Mechanics reach over this tray more than any other: it is the uppermost of three on a tool cart, held between four corner posts. Datum: centre of the underside, x lengthwise, z up.

- The posts are 1.2 mm angles with inside faces at x = ±395 and y = ±187.5 mm and an inside corner radius of 1.2 mm. Their cut top ends stand at z = 79, and hands should be kept off them.
- M6 screws come through the posts at z = 51, at x = ±373.2 on the sides and y = ±168.7 on the ends.
- At the −x end, two handle arms leave the posts below z = 72 and slope up to a bar. Nothing of the tray may pass x = −408, to leave finger room.
- It carries 330 N spread over the floor, and the handle can pull 125 N outward at each screw on the −x end.
- Sides at least 70 mm high; at most 3.3 kg; oily, damp air; 20,000 a year.

Hands and post ends settle the rim. It is rolled outward to 6 mm across, with its cut edge facing the wall, and runs to within 1.2 mm of each corner. Its underside is at z = 82, so it passes 3 mm above the posts and overhangs the wall by 5.3 mm, covering their 1.2 mm edges. Only each post's rounded tip stays open. At the handle end the rim reaches x = −400.3, inside the limit.

The tray is 0.7 mm DC01 steel, pierced in a die, curled, folded and powder coated. Its 88 mm walls act as beams: 165 N over 746 mm gives 15,400 N·mm, or 17 MPa on 903 mm³. That leaves the mass at about 3 kg.

Each wall has one 7 mm hole near each end, at z = 51. The walls stop short of the corners, which clears the posts' inside radius and leaves no seam to weld.

The part in FreeCAD (millimetres):

```python
"""Top tray."""

import math

import FreeCAD as App
import Part
from FreeCAD import Vector

TRAY_L, TRAY_W, TRAY_H = 790, 375, 88
TRAY_T, TRAY_R = 0.7, 0.8  # sheet and inside bend radius
CURL_D, CURL_ANGLE = 6, 270  # the rim is rolled outward, and its cut edge faces the wall
SLIT = 1.2  # each wall ends this far from the corner, which stays open
RELIEF = 3.5  # bend relief at the floor's corners
UPPER_HOLE_Z = 51
POST_T = 1.2
HOLE_D = 7
SIDE_ROW, END_ROW = 23, 20  # from the corner; they differ, so that a post turned the wrong way doesn't take the trays' screws
FRAME_X, FRAME_Y = TRAY_L / 2 + POST_T, TRAY_W / 2 + POST_T  # the posts' outer faces
SCREW_X, SCREW_Y = FRAME_X - SIDE_ROW, FRAME_Y - END_ROW


def folded_sheet(span, length):
    """Floor, two walls and their rolled rims."""
    bend_r, curl_r = TRAY_R + TRAY_T, CURL_D / 2
    wall, rim_z = span / 2 - TRAY_T, TRAY_H - curl_r
    y = -length / 2

    def curl_point(radius, turn):
        angle = math.radians(180 - turn)
        return Vector(wall + curl_r + radius * math.cos(angle), y, rim_z + radius * math.sin(angle))

    def bend_middle(radius):
        offset = radius * math.sqrt(0.5)
        return Vector(span / 2 - bend_r + offset, y, bend_r - offset)

    floor_bottom = Vector(0, y, 0)
    outer_bend_start = Vector(span / 2 - bend_r, y, 0)
    outer_bend_end = Vector(span / 2, y, bend_r)
    outer_rim = Vector(span / 2, y, rim_z)
    inner_curl_end = curl_point(curl_r - TRAY_T, CURL_ANGLE)
    outer_curl_end = curl_point(curl_r, CURL_ANGLE)
    inner_rim = Vector(wall, y, rim_z)
    inner_bend_end = Vector(wall, y, TRAY_T + TRAY_R)
    inner_bend_start = Vector(wall - TRAY_R, y, TRAY_T)
    floor_top = Vector(0, y, TRAY_T)

    curves = [
        Part.LineSegment(floor_bottom, outer_bend_start),
        Part.Arc(outer_bend_start, bend_middle(bend_r), outer_bend_end),
        Part.LineSegment(outer_bend_end, outer_rim),
        Part.Arc(outer_rim, curl_point(curl_r - TRAY_T, CURL_ANGLE / 2), inner_curl_end),
        Part.LineSegment(inner_curl_end, outer_curl_end),
        Part.Arc(outer_curl_end, curl_point(curl_r, CURL_ANGLE / 2), inner_rim),
        Part.LineSegment(inner_rim, inner_bend_end),
        Part.Arc(inner_bend_end, bend_middle(TRAY_R), inner_bend_start),
        Part.LineSegment(inner_bend_start, floor_top),
        Part.LineSegment(floor_top, floor_bottom),
    ]
    section = Part.Face(Part.Wire([curve.toShape() for curve in curves]))
    half = section.extrude(Vector(0, length, 0))
    return half.fuse(half.mirror(Vector(0, 0, 0), Vector(1, 0, 0))).removeSplitter()


long_walls = folded_sheet(TRAY_W, TRAY_L - 2 * SLIT)
long_walls.rotate(Vector(0, 0, 0), Vector(0, 0, 1), 90)
end_walls = folded_sheet(TRAY_L, TRAY_W - 2 * SLIT)
reliefs = [
    Part.makeBox(2 * RELIEF, 2 * RELIEF, RELIEF, Vector(x - RELIEF, y - RELIEF, 0))
    for x in (-TRAY_L / 2, TRAY_L / 2)
    for y in (-TRAY_W / 2, TRAY_W / 2)
]
tray = long_walls.fuse(end_walls).removeSplitter().cut(reliefs)

holes = []
for side in (-1, 1):
    holes.append(
        Part.makeCylinder(
            HOLE_D / 2, 2 * TRAY_L, Vector(side * SCREW_X, -TRAY_L, UPPER_HOLE_Z), Vector(0, 1, 0)
        )
    )
    holes.append(
        Part.makeCylinder(
            HOLE_D / 2, 2 * TRAY_L, Vector(-TRAY_L, side * SCREW_Y, UPPER_HOLE_Z), Vector(1, 0, 0)
        )
    )
tray = tray.cut(holes)

result = tray.removeSplitter()
Part.show(result)
```
